Each wrist link of a robot houses one joint and sits on the output of the joint before. Distances run from the front face along the joint's axis, and angles from the side neck, anticlockwise as seen from the cap.

- Bearing: Ø95 × 15 at the front, eight M4 screws on Ø83 from 0°. Its grease hole, at -30° and 7.5 mm, is reached through the wall; an M3 countersunk screw shuts the way.
- Gear rim: Ø85, seated at 37 mm, eight M4 screws on Ø75 from 22.5°. The gear's Ø63 cup reaches forward to 15.2 mm.
- Motor rim: Ø104.9, from 44 to 58.1 mm; gives off heat. Drive carrier: Ø104.9, from 108.6 to 113.1 mm.
- Cap: Ø118, bore Ø113.2, closes the end at 136 mm over an O-ring.
- Previous output: aluminium flange, Ø99.9 × 12.5, entering sideways on an axis at 65 mm. Its end is 59.3 mm from the joint's axis. Its rim has twelve M5 cone seats, 64.1 mm from that axis, and midway between two a 6 mm keyway toward the front.
- Seam seal round the previous output: a Ø114 slide ring on a Ø106 step that begins 69 mm from the joint's axis, and a 2 mm silicone band over ring and screws, on a Ø114 seat. The next link's slide ring turns on the front face.
- Wires pass between both.
- Peak torque 157 N m; IP54.
- 1,600 a year, no hard tooling.

Two crossing barrels with a room inside call for a cored sand casting. A356 carries the motor's heat out, and the bearing and gear seats are turned afterwards.

Between bearing and gear stands a 22 mm bulkhead. The bearing's screws enter it from the front and the gear's from the rear, so both pull on the same solid metal. Behind it the wall is 5.5 mm, with Ø105 lands only where motor and drive carrier touch.

The side neck is Ø116, 1 mm slimmer in radius than the barrel, and blends into it with a 6 mm radius. Its Ø94 passage takes the wires. In the Ø100 socket, twelve radial M5 threads sit 0.3 mm nearer the floor than the flange's cone seats, so tightening draws the flange down. A pin in the keyway sets the angle. The rear spigot carries the cap's O-ring.

CAD program (FreeCAD, mm):

```python
"""Wrist housing."""

import math
import FreeCAD as App
import Part
from FreeCAD import Vector

PITCH = {3: 0.5, 4: 0.7, 5: 0.8, 6: 1}  # ISO 261 coarse threads
SUNK_HEAD = 2.24  # ISO 10642 head over thread


class Screws:
    """A circle of screws: thread, count, bolt circle, first angle and tapped depth."""

    def __init__(self, m, count, circle, start=0, tapped=0):
        self.m, self.count, self.circle, self.start, self.tapped = m, count, circle, start, tapped

    @property
    def angles(self):
        return [self.start + k * 360 / self.count for k in range(self.count)]

    @property
    def spots(self):
        return [polar(self.circle / 2, angle) for angle in self.angles]


def polar(radius, angle):
    return radius * math.cos(math.radians(angle)), radius * math.sin(math.radians(angle))


WRIST_STEP = 138  # forearm to J5, and J4 to J6
SEAM = 1.2  # turning gap between a housing and the next link
REBATE, REBATE_FLOOR = 4, -4  # round a socket's end, for the slide ring and the band's rib: radial depth and z
BAND_THICK = 2
NECK_STEP = 1  # a neck is this much slimmer in radius than its barrel
SPLINE_PILOT = 5  # depth of the circular spline in the housing
SEAL_WIDTH, SEAL_LAND = 4, 1
ROTOR_OVERHANG = 1  # magnets beyond the stack
SHIM, END_FLOAT, REAR_LIP = 0.2, 0.05, 1.25  # behind the rear ball bearing
CAP_SPIGOT = 5
GROOVE_WIDTH = 2
GROOVE_DEPTH = 1.1
CAP_GROOVE = 1.6
BOARD_THICK = 1.6
SENSOR_HEIGHT, SENSOR_GAP = 0.9, 0.4
DISH, RING_LIFT, OUTPUT_RING_THICK = 2, 0.5, 2.7  # the motor ring's floor, and the output's ring over it
SETTING_SHIM = 0.5  # DIN 988 shims, picked from 0 to 1 thick, set the sensors' gap
DECK_THICK = 4.5
DECK_RECESS = 1

# J4 to J6
barrel, length, port = 118, 136, 65
wall, cap_wall, spigot, socket, screw_edge, ledge = 5.5, 2.4, 100, 12.5, 8, 3
spline_seat, land, post = 37, 105, 50
bearing_width = 4
roller_outer, roller_width, roller_pitch = 95, 15, 66
gear_outer, gear_width, gear_pitch = 85, 10, 63.5
motor_stack, motor_winding = 18, 4.5
brake_height = 13
outer_screws = Screws(4, 8, 83, tapped=11)
gear_screws = Screws(4, 8, 75, 22.5)
socket_screws = Screws(5, 12, 114, 15)
key_pin = Screws(6, 1, 114)
GREASE_SCREW = Screws(3, 1, barrel, -30)  # beside a wrist's seam; it shuts the way to the roller bearing's grease hole

radius = barrel / 2
seat = radius - BAND_THICK  # under the band
face = -SEAM - socket  # the output's outer face
throat = spigot / 2 - ledge  # cored radius behind a socket
screw_line = -SEAM - screw_edge
cup_room = math.ceil(gear_pitch / 2 + 1.5)
gear_end = spline_seat + gear_width
front_bearing = gear_end + SEAL_WIDTH + SEAL_LAND
shoulder = front_bearing + bearing_width
stack_start = shoulder + 2 + ROTOR_OVERHANG
stack_end = stack_start + motor_stack
rear_bearing = stack_end + motor_winding + 1
rear_lip = rear_bearing + bearing_width + END_FLOAT + SHIM
carrier_end = rear_lip + REAR_LIP
brake_end = carrier_end + brake_height
shaft_end = brake_end + 0.5
output_ring = shaft_end + DISH + RING_LIFT
encoder_board = output_ring + OUTPUT_RING_THICK + SENSOR_GAP + SENSOR_HEIGHT
deck = encoder_board + BOARD_THICK - DECK_RECESS  # the drive carrier's underside
deck_top = deck + DECK_THICK
post_foot = deck - post - SETTING_SHIM
cap_seat = radius - cap_wall - 0.15

neck = WRIST_STEP - port - SEAM
root = radius - NECK_STEP
blend = 6

Z = Vector(0, 0, 1)
SIDEWAYS = App.Rotation(Vector(0, 1, 0), 90)
neck_axis = App.Placement(Vector(0, 0, port), SIDEWAYS)
next_joint = App.Placement(Vector(neck + SEAM, 0, port), SIDEWAYS)  # the frame of the joint whose output sits in this neck


def round_piece(corners):
    """A solid revolved about z from its (r, z) corners."""
    points = [Vector(r, 0, z) for r, z in corners]
    piece = Part.Face(Part.makePolygon(points + points[:1])).revolve(Vector(0, 0, 0), Z, 360)
    if piece.Volume < 0:
        piece.reverse()
    return piece


def ring(inner, outer, low, high):
    """The corners of a plain ring, by its radii."""
    return [(inner, low), (outer, low), (outer, high), (inner, high)]


def from_above(spots, z):
    return [App.Placement(Vector(x, y, z), App.Rotation()) for x, y in spots]


def from_below(spots, z):
    return [App.Placement(Vector(x, y, z), App.Rotation(Vector(1, 0, 0), 180)) for x, y in spots]


def from_outside(angles, radius, z):
    return [App.Placement(Vector(0, 0, 0), App.Rotation(Z, angle)) * App.Placement(Vector(radius, 0, z), SIDEWAYS)
            for angle in angles]


def drill(solid, places, diameter, depth):
    hole = Part.makeCylinder(diameter / 2, depth, Vector(0, 0, -depth))
    return solid.cut([hole.transformed(place.toMatrix()) for place in places])


def drilled_depth(screws):
    return screws.tapped + 2 * PITCH[screws.m]


def tap(solid, places, screws):
    """Blind threads, with the tap drill running on below them."""
    solid = drill(solid, places, screws.m, screws.tapped)
    return drill(solid, places, round(screws.m - PITCH[screws.m], 1), drilled_depth(screws))


def countersink(solid, places, mouth, hole, depth):
    """A drilled hole with a 90 degree cone at its mouth."""
    cone = round_piece([(0, -depth - 0.3 * hole), (hole / 2, -depth), (hole / 2, (hole - mouth) / 2),
                        (mouth / 2 + 0.2, 0.2), (0, 0.2)])
    return solid.cut([cone.transformed(place.toMatrix()) for place in places])


def cut_socket(solid, place):
    """Flange and socket are both aluminium: cone point set screws draw the flange onto the floor, and a key pin clocks it."""
    bore = round_piece([(0, -SEAM), (spigot / 2 + 0.6, -SEAM), (spigot / 2, -SEAM - 0.6), (spigot / 2, face), (0, face)])
    # the rebate that centres the slide ring, then the band's seat
    outside = round_piece([(seat - REBATE, -SEAM), (seat - REBATE, REBATE_FLOOR), (seat, REBATE_FLOOR), (seat, face),
                           (radius + 8, face), (radius + 8, -SEAM)])
    for cutter in (bore, outside):
        solid = solid.cut(cutter.transformed(place.toMatrix()))
    for holes in (socket_screws, key_pin):
        places = [place * spot for spot in from_outside(holes.angles, seat + 1, screw_line)]
        solid = drill(solid, places, holes.m, seat - spigot / 2 + 2)
    return solid


def housing_skin():
    """A barrel and its side neck, blended into one solid."""
    skin = Part.makeCylinder(radius, 1.5 * length, Vector(0, 0, -length / 4)).rotated(Vector(0, 0, 0), Z, 180)
    side = Part.makeCylinder(root, neck).transformed(neck_axis.toMatrix())
    skin = skin.fuse(side)
    skin = skin.makeFillet(blend, [e for e in skin.Edges if isinstance(e.Curve, Part.BSplineCurve)])
    return skin.common(Part.makeBox(4 * radius, 4 * radius, length, Vector(-2 * radius, -2 * radius, 0)))


def housing_room(beyond):
    """The room behind the gear's bulkhead and through the neck; it runs on beyond both mouths.

    Two bored lands in it take the heat of motor and drive into the casting"""
    floor, inside, end = spline_seat + SPLINE_PILOT, radius - wall, length + beyond
    passage = Part.makeCylinder(throat, neck + beyond).transformed(neck_axis.toMatrix())
    bulkhead = Part.makeCylinder(radius - 2, floor).rotated(Vector(0, 0, 0), Z, 180)
    # the upper land centres the drive carrier
    room = round_piece([(0, floor), (land / 2, floor), (land / 2, post_foot), (inside, post_foot),
                        (inside, deck - 1), (land / 2, deck - 1), (land / 2, deck_top + 1), (inside, deck_top + 3),
                        (inside, end), (0, end)])
    return passage.cut(bulkhead).fuse(room).removeSplitter()


def bearing_bore():
    """The crossed roller bearing's H7 seat and the room for the gear's cup, from the front."""
    outer, clear, end = roller_outer / 2, roller_pitch / 2 + 2, spline_seat + SPLINE_PILOT + 1
    return round_piece([(0, 0), (outer + 0.6, 0), (outer, 0.6), (outer, roller_width), (clear, roller_width),
                        (clear, roller_width + 1), (cup_room, roller_width + 1), (cup_room, end), (0, end)])


def cap_spigot():
    top = length + CAP_SPIGOT
    return round_piece([(0, top), (cap_seat - 0.5, top), (cap_seat, top - 1), (cap_seat, length), (0, length)])


def grease_port():
    return from_outside(GREASE_SCREW.angles, radius, roller_width / 2)


def housing():
    """A joint's housing with the seats of bearing, gear and cap."""
    casting = housing_skin().fuse(cap_spigot())
    casting = casting.cut(housing_room(24))
    casting = casting.cut(bearing_bore())
    casting = casting.cut(Part.makeCylinder(gear_outer / 2, SPLINE_PILOT + 1, Vector(0, 0, spline_seat)))
    # the O-ring's groove
    low = length + CAP_GROOVE
    casting = casting.cut(round_piece(ring(cap_seat - GROOVE_DEPTH, cap_seat + 1, low, low + GROOVE_WIDTH)))
    casting = tap(casting, from_below(outer_screws.spots, roller_width), outer_screws)
    casting = drill(casting, from_above(gear_screws.spots, spline_seat), gear_screws.m, spline_seat - roller_width)
    return countersink(casting, grease_port(), SUNK_HEAD * GREASE_SCREW.m, GREASE_SCREW.m, radius - roller_outer / 2 + 1)


casting = cut_socket(housing(), next_joint)

result = casting
Part.show(result)
```
